- Closes the lowest part of a cabinet's front, where shoes and trolleys hit it.
- The cabinet is 1,730 mm wide. The panel starts 100 mm above the floor and must end 2 mm under two drop flaps, whose lower edges are at 558 mm.
- The frame's legs and cross rails have their front faces 13 mm behind the cabinet's skin. Rails run at 100 to 138 mm and 539 to 577 mm height.
- Each flap turns on a welded piano hinge, 440 mm long, centred 338 mm either side of the middle. The fixed leaf sits on this panel's top edge, inside the 2 mm gap.
- Wiped with alcohol; must match a brushed stainless front.
- 12 a year.

A shallow pan does all of this in one piece. The face is 1,730 × 456 mm, and four flanges fold back 13 mm, so their edges meet the legs and rails and can be welded there. The top flange also gives the hinge leaves a flat, straight edge to be welded to.

It is laser-cut from brushed 304 and folded, which needs no tooling. I choose 1.9 mm sheet: between the rails some 400 mm of height stands free, and 1.9 mm bends about half as much under a shoe as 1.5 mm, since stiffness goes with the cube of thickness. The bends have an inside radius of one thickness. The flanges stop about 4 mm short of each corner so that they don't collide in the brake; the corners are then welded shut and ground round.

The model, in FreeCAD:

```python
"""Base panel. The kick panel, in 1.9 mm sheet.

Drawn lying flat: x runs along the cabinet's width, y points up and z out of its front.
The origin is the middle of the face, 328 mm above the floor.
"""

import math

import FreeCAD as App
import Part
from FreeCAD import Vector

TANK_T = 1.9
GAP = 2  # round doors and between panels
WIDTH = 1730
BASE_Z = 100
PAN = 13
FLAP_Z = 558


def outline(across, deep, radius, inset):
    """One side of the folded sheet, in the YZ plane: flange, bend, face, bend, flange."""
    y = across / 2 - inset
    r = radius - inset
    m = r * (1 - math.sqrt(0.5))
    left = [
        Vector(0, -y, -deep),
        Vector(0, -y, -radius),
        Vector(0, -y + m, -inset - m),
        Vector(0, -y + r, -inset),
    ]
    right = [Vector(0, -p.y, p.z) for p in left]
    return [
        Part.LineSegment(left[0], left[1]).toShape(),
        Part.Arc(left[1], left[2], left[3]).toShape(),
        Part.LineSegment(left[3], right[3]).toShape(),
        Part.Arc(right[3], right[2], right[1]).toShape(),
        Part.LineSegment(right[1], right[0]).toShape(),
    ]


def folded(across, deep, t, along, radius=1):
    """A sheet along X with two flanges folded down, bent at an inside radius of so many thicknesses."""
    outside = outline(across, deep, (radius + 1) * t, 0)
    inside = outline(across, deep, (radius + 1) * t, t)
    left, right = [
        Part.LineSegment(Vector(0, side * across / 2, -deep),
                         Vector(0, side * (across / 2 - t), -deep)).toShape()
        for side in (-1, 1)
    ]
    section = Part.Face(Part.Wire(outside + [right] + inside[::-1] + [left]))
    section.translate(Vector(-along / 2, 0, 0))
    return section.extrude(Vector(along, 0, 0))


def pan(w, h, deep, t):
    """A panel with its face on z = 0 and four flanges folded back, relieved at the corners."""
    # The corners are then welded shut and ground round; they are drawn open
    relief = 4 * t + 0.6
    long_way = folded(h, deep, t, w - relief)
    short_way = folded(w, deep, t, h - relief)
    short_way.rotate(Vector(0, 0, 0), Vector(0, 0, 1), 90)
    return long_way.fuse(short_way).removeSplitter()


result = pan(WIDTH, FLAP_Z - GAP - BASE_Z, PAN, TANK_T)
Part.show(result)
```
